Behind the splice tray in a drawer, the slack of the incoming fibres lies in a wide arc of about 198 mm radius. Four small guides keep it there while the drawer slides, 16,000 a year in all.

Each stands on the drawer's flat steel deck, which is already powder coated and may not be drilled. Through it runs a loose bundle, up to 6 mm across, of tubes and single 0.9 mm fibres. The bundle must be laid in from the side, never threaded, and must not slip out again by itself. It pulls toward the centre of the arc, with hardly any force. There must be no sharp edge against the fibres. Indoor use.

An adhesive foot is the simple way onto a finished deck. At 22 x 14 mm it keeps about 200 mm² of contact round the window under the hook.

On it stands a hook, 10 high and 6 wide, narrowing to 5 at the top, with its post on the inner side of the arc, where the bundle pulls. Inside there is room 12.5 wide and 7 high above the foot, ample for a 6 mm bundle.

The open side ends in a lip that hangs to 0.7 mm above the foot. A 0.9 mm fibre cannot slide out level under it, yet a finger can lift the arm to lay tubes and fibres in one at a time. PA6 is springy enough for that at a thickness of 1.5 mm.

The window through the foot lets a post of the mould form the hook's underside. The tool then opens in a straight pull, without slides. For that the hook's sides lean in by 3°: at 1° the arm would hide about 0.1 mm of the post's rounded edges from both halves of the mould.

Left square, the edges that the fibres touch would be the sharp edges that the brief forbids. So the edges of the post and arm on the bundle's side, the lip all round, the window's upper rim and the foot's upper edges are rounded to 0.5 mm. The lip, 1.5 thick, keeps a flat of 0.5 mm at its full depth, and the gap under it stays 0.7 mm.

The part in CadQuery (millimetres):

```python
"""Fibre guide."""

import cadquery as cq

DRAFT, SHUT_OFF, ROOT = 1, 3, 0.4  # degrees on walls and on shut-offs; radius at the root of a rib
FINGER_GAP = 0.8
GUIDE_L, GUIDE_W, GUIDE_H, GUIDE_WALL, GUIDE_ARM = 22, 14, 10, 1.5, (14, 6)
GUIDE_GATE = 0.7  # under the hook's lip, less than a fibre
GUIDE_ROUND = 0.5  # on the edges that the fibres touch


def roots(part, z):
    """The edges where ribs and bosses stand on the floor at this height."""
    floor = part.faces("|Z").filter(lambda f: abs(f.Center().z - z) < 0.01).sort(lambda f: f.Area())[-1]
    return part.newObject([edge for wire in floor.val().innerWires() for edge in wire.Edges()])


def touched(part):
    """The edges that the fibres touch: the foot's, the window's rim, the hook's inside and the lip all round."""
    def bare(edge):
        at = edge.Center()
        behind = -GUIDE_L / 2 + 1 < at.x < -GUIDE_ARM[0] / 2 - 0.1  # the post's back and its root
        smooth = abs(at.y) < 0.01 and at.z > GUIDE_WALL + GUIDE_GATE + 0.01  # where the arm's underside curves into post and lip
        return GUIDE_WALL - 0.01 < at.z < GUIDE_H - 0.01 and not behind and not smooth

    return part.edges().filter(bare)


def guide_window():
    # under the hook's arm, then under its lip
    window = (
        cq.Workplane("XY")
        .center(-GUIDE_WALL / 2, 0)
        .rect(GUIDE_ARM[0] - GUIDE_WALL, GUIDE_ARM[1] + 2 * FINGER_GAP)
        .extrude(GUIDE_H - GUIDE_WALL, taper=SHUT_OFF)
        .faces(">Z")
        .edges("|Y")
        .fillet(2 * ROOT)
    )
    lip = (
        cq.Workplane("XY")
        .center(FINGER_GAP / 2, 0)
        .rect(GUIDE_ARM[0] + FINGER_GAP, GUIDE_ARM[1] + 2 * FINGER_GAP)
        .extrude(GUIDE_WALL + GUIDE_GATE, taper=SHUT_OFF)
    )
    return window.union(lip)


# a hook on a self-adhesive foot
foot = cq.Sketch().rect(GUIDE_L, GUIDE_W).vertices().fillet(2)
hook = (
    cq.Workplane("XY")
    .center(-GUIDE_WALL / 2, 0)
    .rect(GUIDE_ARM[0] + GUIDE_WALL, GUIDE_ARM[1])
    .extrude(GUIDE_H, taper=SHUT_OFF)  # leans like the window, so that the mould's halves reach the post's rounded edges
)
guide = cq.Workplane("XY").placeSketch(foot).extrude(GUIDE_WALL, taper=DRAFT).union(hook)
guide = roots(guide, GUIDE_WALL).fillet(ROOT)

result = touched(guide.cut(guide_window())).fillet(GUIDE_ROUND)
```
